Two leaf springs of a prosthetic foot are clamped together at the rear, and something must hold them apart there.

Measured from the midpoint between the two bolts:
- The springs' faces are flat, parallel and 2.5 mm apart from 36 mm ahead to the tail.
- M8 bolts stand 8.5 mm either side, each tightened to 15.6 kN.
- Dowels of 2.5 mm stand 9.5 mm behind, 8 mm either side. They align the springs, not this part.
- The springs are about 44 mm wide, narrow towards the tail, and end 15.5 mm (upper) and 16.3 mm (lower) behind. The edge should follow them.
- At each step the lower spring bends upwards and presses on the front of this part with about 9 kN. It must not lever on a sharp edge.
- Two million steps, wet with fresh or salt water.
- 3,000 a year.

The clamp load never leaves this piece, so it needs a plastic that is stiff, creeps little and ignores water: PPS with 40% glass. It is injection moulded, because the crowned front would otherwise have to be machined on both faces.

Both faces are flat to 18 mm ahead of the bolts. From there they curve away at 100 mm radius for 3.5 mm, which drops each face by 3.5²/200 = 0.06 mm. The lower spring rolls on that crown. A last 1.5 mm tapers to a 0.9 mm tip that carries nothing.

The mould parts at mid-thickness, and the edge falls back by 0.1 mm from there to each face, so the piece releases. Bolt holes are 8.4 mm. The dowel holes are 2.8 mm, which leaves 0.15 mm all round, so the spacer does not disturb the springs' alignment. The tail ends at 15.9 mm, between those of the two springs.

The part in CadQuery (millimetres):

```python
"""Spacer."""

import math
import cadquery as cq

SPACER_T = 2.5
BOLT_SPAN = 17
BOLT_HOLE = 8.4  # ISO 273 fine, for M8
BOLTS = [(0, -BOLT_SPAN / 2), (0, BOLT_SPAN / 2)]
DOWELS = [(9.5, -8), (9.5, 8)]  # they align the two springs, and stand behind the bolts, where the springs carry no load
DOWEL_SPACER_HOLE = 2.8
TAIL_WIDEST, TAIL_BEND, TAIL_CORNER, TAIL_END = (-17, 22.1), (-2, 20.7), (14.2, 10.6), 15.5
TAIL_STEP = 0.8  # the lower spring ends so much further back
TAIL_CORNER_R = 2
SPACER_NOSE, SPACER_TAPER, SPACER_TIP = -23, 1.5, 0.9
SPACER_CROWN_X, SPACER_CROWN_R = -18, 100  # from here to the taper both faces curve away, so that the lower spring rolls on them and levers on no edge
SPACER_RIDGE = 0.1  # its edge rises to the parting line
FAR = 60  # how far tool bodies reach past the piece


def tail_outline(longer=0, inset=0):
    """The outline that the clamped parts share, with the spacer's front."""
    widest, bend = [cq.Vector(x, y - inset) for x, y in (TAIL_WIDEST, TAIL_BEND)]
    corner = cq.Vector(TAIL_CORNER[0] + longer - inset, TAIL_CORNER[1] - inset)
    end = cq.Vector(TAIL_END + longer - inset, 0)
    tip = cq.Vector(SPACER_NOSE, widest.y)

    flank = cq.Edge.makeLine(tip, widest)
    side = cq.Edge.makeTangentArc(widest, cq.Vector(1, 0), bend)
    back = cq.Edge.makeTangentArc(bend, side.tangentAt(1), corner)
    outline = cq.Wire.assembleEdges([
        flank,
        side,
        back,
        cq.Edge.makeThreePointArc(corner, end, cq.Vector(corner.x, -corner.y)),
        back.mirror("XZ"),
        side.mirror("XZ"),
        flank.mirror("XZ"),
        cq.Edge.makeLine(cq.Vector(tip.x, -tip.y), tip),
    ])
    corners = [v for v in outline.Vertices() if abs(v.X - corner.x) < 0.1]
    return outline.fillet2D(TAIL_CORNER_R - inset, corners)


blank = cq.Solid.makeLoft(
    [
        tail_outline(TAIL_STEP / 2, abs(side) * SPACER_RIDGE).moved(cq.Location((0, 0, side * SPACER_T / 2)))
        for side in (-1, 0, 1)
    ],
    True,
)

crown_angle = math.asin((SPACER_CROWN_X - SPACER_NOSE - SPACER_TAPER) / SPACER_CROWN_R)
crown_middle, crown_end = [
    (SPACER_CROWN_X - SPACER_CROWN_R * math.sin(a), SPACER_T / 2 - SPACER_CROWN_R * (1 - math.cos(a)))
    for a in (crown_angle / 2, crown_angle)
]
crown = (
    cq.Workplane("XZ")
    .moveTo(SPACER_CROWN_X, SPACER_T / 2)
    .threePointArc(crown_middle, crown_end)
    .lineTo(SPACER_NOSE, SPACER_TIP / 2)
    .lineTo(SPACER_NOSE, SPACER_T)
    .lineTo(SPACER_CROWN_X, SPACER_T)
    .close()
    .extrude(FAR, both=True)
)

spacer = (
    cq.Workplane("XY", origin=(0, 0, SPACER_T / 2))
    .newObject([blank])
    .cut(crown)
    .cut(crown.mirror("XY"))
    .pushPoints(BOLTS)
    .hole(BOLT_HOLE)
    .pushPoints(DOWELS)
    .hole(DOWEL_SPACER_HOLE)
)

result = spacer
```
